A servo motor is bolted to its machine by this piece, which also holds the front bearing. Distances run rearward from the mounting face.

- Machine: 70 mm square face, pilot 60 j6 x 2.5 high, four M5 screws on a 75 circle at 45°.
- Bearing: 12 x 32 x 10, from 7 to 17. It carries 459 N radial and 160 N axial, and its outer ring must stay fixed at up to 110 °C.
- Clamp plate behind the bearing: 50 across, three M3 screws on a 39 circle, one at the top.
- Housing: starts at 9, bore 62, M4 threads on a 70 circle at 30°, 120°, 210° and 300°, counter-clockwise from horizontal seen from the rear. The joint is IP65.
- Shaft circlip: 18.1 across, from 6 to 7.
- A 12 x 24 x 7 shaft seal can be added from the front.
- Nothing may stand above the mounting face outside the pilot.
- 2,000 a year.

The bearing must stay put in a hot frame. An aluminium seat of 32 mm opens round the steel ring by 32 x 11e-6 x 90 = 0.032 mm between 20 and 110 °C, so fit alone won't hold the ring. The hub ends at 16.8 mm, which leaves the ring 0.2 mm proud for the plate to clamp. A 27.5 mm relief, 0.5 deep, lets the front shoulder bear on the outer ring only.

I turn the flange from both sides of 6061 square bar, since pilot, bearing seat and housing spigot all share the axis. The plate is 9 mm thick. Counterbores 4.2 deep sink the 4 mm high M4 heads below the mounting face.

The spigot is 61.98 across and 5 long, with a groove for a 1.5 mm O-ring inside the screw circle. The seal seat is 24 across and 7.3 deep. Its shoulder stops a seal 1.2 mm short of the circlip.

CAD program (build123d, mm):

```python
"""Front flange."""

import math
from build123d import *

FRAME = 70
HOUSING_Z = 9
EDGE, LEAD_IN = 0.3, 0.5
SPIGOT_L, SPIGOT_PLAY = 5, 0.02
SEAL_GROOVE_W = 2
SEAL_GROOVE_DEPTH = 1.15
SEAL_GROOVE_AT = 1
TAP_DRILL = {2.5: 2.05, 3: 2.5, 4: 3.3}
CLEARANCE = {2.5: 2.9, 3: 3.4, 4: 4.5}
DRILL_PAST = 2  # tap drill beyond the thread
COUNTERBORE_D, COUNTERBORE_DEPTH = 7.6, 4.2
PILOT_D, PILOT_H = 60, 2.5
MOUNT_PCD, MOUNT_HOLE = 75, 5.5
FLANGE_CORNER_D, FLANGE_CORNER_EDGE = 92.5, 0.7
SEAL_SEAT_D = 24
SEAL_STOP_D, SEAL_STOP_Z = 21, 4.8  # stops a DIN 3760 12 x 24 x 7 seal short of the shaft's circlip
FLANGE_SCREW_PCD, FLANGE_SCREW_ANGLE = 70, 30
FRONT_BEARING, FRONT_BEARING_Z = (12, 32, 10, 18.4), 7  # 6201: bore, outside, width, inner ring
BEARING_RELIEF_D, BEARING_RELIEF = 27.5, 0.5  # the shoulder bears on the outer ring only
PLATE_D = 50
PLATE_PCD = 39
PLATE_NIP = 0.2
PLATE_THREAD_L = 6.5
PLATE_Z = FRONT_BEARING_Z + FRONT_BEARING[2]
HUB_END_Z = PLATE_Z - PLATE_NIP
FRONT_BORE = 62


def polar(radius, angle):
    return radius * math.cos(math.radians(angle)), radius * math.sin(math.radians(angle))


def circle_of(diameter, count, first):
    return [polar(diameter / 2, first + 360 * i / count) for i in range(count)]


MOUNT_HOLES = circle_of(MOUNT_PCD, 4, 45)
FLANGE_SCREWS = circle_of(FLANGE_SCREW_PCD, 4, FLANGE_SCREW_ANGLE)
PLATE_SCREWS = circle_of(PLATE_PCD, 3, 90)
UP = (Align.CENTER, Align.CENTER, Align.MIN)


def half_section(*points):
    """The half section of a round piece, from (diameter, z) corners."""
    with BuildSketch(Plane.XZ) as section:
        Polygon(*[(d / 2, z) for d, z in points], align=None)
    return section.sketch


def spigot(bore, root, way):
    """A spigot's outside with its O-ring groove and lead-in, from root to tip."""
    d, floor = bore - SPIGOT_PLAY, bore - 2 * SEAL_GROOVE_DEPTH
    a, b = SEAL_GROOVE_AT, SEAL_GROOVE_AT + SEAL_GROOVE_W
    steps = [(d, 0), (d, a), (floor, a), (floor, b), (d, b), (d, SPIGOT_L - LEAD_IN), (d - 2 * LEAD_IN, SPIGOT_L)]
    return [(across, root + way * along) for across, along in steps]


def blind_thread(size, length):
    """A tapped hole below z = 0, with its tap drill's run-out and point."""
    drill, depth = TAP_DRILL[size], length + DRILL_PAST
    with BuildPart() as hole:
        revolve(half_section((0, 0), (size, 0), (size, -length), (drill, -length), (drill, -depth), (0, -depth - 0.3 * drill)), Axis.Z)
    return hole.part


seat, corner, thread = FRONT_BEARING[1], FLANGE_CORNER_EDGE, blind_thread(3, PLATE_THREAD_L)
with BuildPart() as flange:
    revolve(half_section(
        (SEAL_SEAT_D + 2 * EDGE, -PILOT_H), (PILOT_D - 2 * LEAD_IN, -PILOT_H), (PILOT_D, LEAD_IN - PILOT_H), (PILOT_D, 0),
        (FLANGE_CORNER_D - 2 * corner, 0), (FLANGE_CORNER_D, corner), (FLANGE_CORNER_D, HOUSING_Z - corner), (FLANGE_CORNER_D - 2 * corner, HOUSING_Z),
        *spigot(FRONT_BORE, HOUSING_Z, 1), (PLATE_D, HOUSING_Z + SPIGOT_L), (PLATE_D, HUB_END_Z - LEAD_IN), (PLATE_D - 2 * LEAD_IN, HUB_END_Z),
        (seat + 2 * LEAD_IN, HUB_END_Z), (seat, HUB_END_Z - LEAD_IN),
        (seat, FRONT_BEARING_Z), (BEARING_RELIEF_D, FRONT_BEARING_Z), (BEARING_RELIEF_D, FRONT_BEARING_Z - BEARING_RELIEF),
        (SEAL_STOP_D, FRONT_BEARING_Z - BEARING_RELIEF), (SEAL_STOP_D, SEAL_STOP_Z), (SEAL_SEAT_D, SEAL_STOP_Z), (SEAL_SEAT_D, EDGE - PILOT_H)), Axis.Z)
    Box(FRAME, FRAME, 4 * HUB_END_Z, mode=Mode.INTERSECT)
    with Locations(*[Location(hole, (180, 0, 0)) for hole in MOUNT_HOLES]):
        CounterSinkHole(MOUNT_HOLE / 2, MOUNT_HOLE / 2 + EDGE, HOUSING_Z, 90)
    with Locations(*FLANGE_SCREWS):
        Cylinder(CLEARANCE[4] / 2, HOUSING_Z, align=UP, mode=Mode.SUBTRACT)
        Cylinder(COUNTERBORE_D / 2, COUNTERBORE_DEPTH, align=UP, mode=Mode.SUBTRACT)
    with Locations(*[(x, y, HUB_END_Z) for x, y in PLATE_SCREWS]):
        add(thread, mode=Mode.SUBTRACT)

result = flange.part
```
